In a small outdoor robot, four uprights carry the load box above the chassis floor. This is one of the front pair. Heights are from the top of the steel floor plate.

- The underside of the steel head plate is at 279 mm.
- A sheet-metal scanner bay bolts against the forward face with two M5 screws, at 163 and 191 mm, on the face's centre line. They are driven from the front, and nobody can reach behind them.
- Room in plan for the tube: 26.5 mm fore and aft, between the battery tray and a bend in the floor plate, and 35 mm across.
- Load: 1.1 kN along the post, either way, when someone leans on an end of the box.
- Spray and road dirt reach it.
- 60 a year.

The load is small and the bolts need a blind fixing, so a hollow section suits better than bar or folded sheet. I take 25 x 25 x 3 square tube in S235, sawn to 279 mm and welded to both plates. At the holes about 230 mm² is left, so 1.1 kN gives roughly 5 MPa. Strength doesn't set the size.

The screws do. Blind rivet nuts for M5 go into 7 mm holes at 163 and 191 mm, through the front wall only. Such nuts grip up to 3 mm of sheet, so 3 mm is the thickest wall that they allow, and it welds easily to heavy plate. A nut reaches about 12 mm in from the face, and the tube has 22 mm to its back wall.

Fore and aft the tube leaves 26.5 - 25 = 1.5 mm: 1 mm to the battery tray in front and 0.5 mm to the bend behind. The foot is welded all round to keep spray out, and a full bead at the front could touch the tray. That bead must be ground down to 2 mm, so that it passes under the tray's rounded lower edge. The post is powder coated with the welded chassis.

The model, in CadQuery:

```python
"""Front post."""

import cadquery as cq

SLOT_Z = 283
BOX_Z = 400
PLATE_Z = 100
PLATE_T = 6
PLATE_TOP = PLATE_Z + PLATE_T
TUBE = 25
TUBE_T = 3
RIVET_NUTS = {5: (7, 10, 1, 13, 5.5, 5.6), 6: (9, 13, 1.5, 15.5, 6.5, 7.2)}  # by thread: hole, head, its thickness, length, threaded length, neck
THICK = 10
DECK_T = 5
DECK_Z = BOX_Z - DECK_T
HEAD_Z = DECK_Z - THICK

POST_L = HEAD_Z - PLATE_TOP
BAY_SCREW_Z = [SLOT_Z - 14, SLOT_Z + 14]
FRONT_POST_HOLES = [z - PLATE_TOP for z in BAY_SCREW_Z]
length = POST_L
holes = FRONT_POST_HOLES
d = RIVET_NUTS[5][0]

bore = (
    cq.Workplane("XY")
    .rect(TUBE - 2 * TUBE_T, TUBE - 2 * TUBE_T)
    .extrude(length)
    .edges("|Z")
    .fillet(1)
)
screw_holes = (
    cq.Workplane("YZ")
    .pushPoints([(0, z) for z in holes])
    .circle(d / 2)
    .extrude(TUBE)
)
post = (
    cq.Workplane("XY")
    .rect(TUBE, TUBE)
    .extrude(length)
    .edges("|Z")
    .fillet(TUBE_T + 1)
    .cut(bore)
    .cut(screw_holes)
)

result = post
```
